- The middle level of a test tube rack: it guides each tube down to its own seat and keeps the tubes upright.
- Tubes: 16 mm across and 100 long, in 7 x 5 places at 19.5 mm pitch. Datum: the middle of the pattern, on this shelf's top face.
- The rack's top plate lies 34 mm higher and has 17 mm holes. The seats, 8 mm holes, lie 20 mm lower and carry the weight.
- The shelf joins two upright aluminium walls, 126 mm long, with inner faces at y ±52.5. The walls have windows between x -48.5 and 48.5, so only their ends can take a joint.
- Load: sideways knocks from the tubes.
- Solvent splashes; wiped clean.
- Three racks per instrument, one shelf each: 2,400 a year.

The holes repeat those of the top plate, 17 mm across, so a tube that enters above also passes here. It then has only 20 mm left to its seat and cannot wander to the next one.

The shelf is 1.5 mm 5052-H32, the same metal family as the walls, so it can be spot welded to them. It is left bare, so that static can drain.

Two flanges bend down along the sides. They are 126 mm long like the walls, and their outer faces lie 105 mm apart, flat against them. Each is 13 mm high and keeps about 14 mm at either end, beyond the windows, for the welds.

The webs between holes are 2.5 mm wide. That is enough, as the seats below carry the weight. The outer holes stop 2 mm short of the bends. The plate is 143 mm long, which leaves 4.5 mm beyond the end holes.

The part in CadQuery (millimetres):

```python
"""Rack shelf."""

import math

import cadquery as cq

T = 1.5  # sheet thickness and inside bend radius
BEND = 2 * T
RACK_W = 147
RACK_D = 108
RACK_WALL = 126
WELL_D, WELL_PITCH, WELLS = 17, 19.5, (7, 5)  # for 16 x 100 test tubes


def flange(y, width, leg):
    """A bend and its leg, down from the sheet's edge at y."""
    c = math.sqrt(0.5)
    return (
        cq.Workplane("YZ")
        .moveTo(y, 0)
        .threePointArc((y + BEND * c, -BEND + BEND * c), (y + BEND, -BEND))
        .lineTo(y + BEND, -BEND - leg)
        .lineTo(y + T, -BEND - leg)
        .lineTo(y + T, -BEND)
        .threePointArc((y + T * c, -BEND + T * c), (y, -T))
        .close()
        .extrude(width / 2, both=True)
    )


x, y = RACK_W / 2 - 2, RACK_D / 2 - T - BEND
side = flange(y, RACK_WALL, 10)

result = (
    cq.Workplane("XY")
    .rect(2 * x, 2 * y)
    .extrude(-T)
    .edges("|Z")
    .fillet(6)
    .union(side)
    .union(side.mirror("XZ"))
    .faces(">Z")
    .workplane(origin=(0, 0, 0))
    .rarray(WELL_PITCH, WELL_PITCH, *WELLS)
    .hole(WELL_D)
)
```
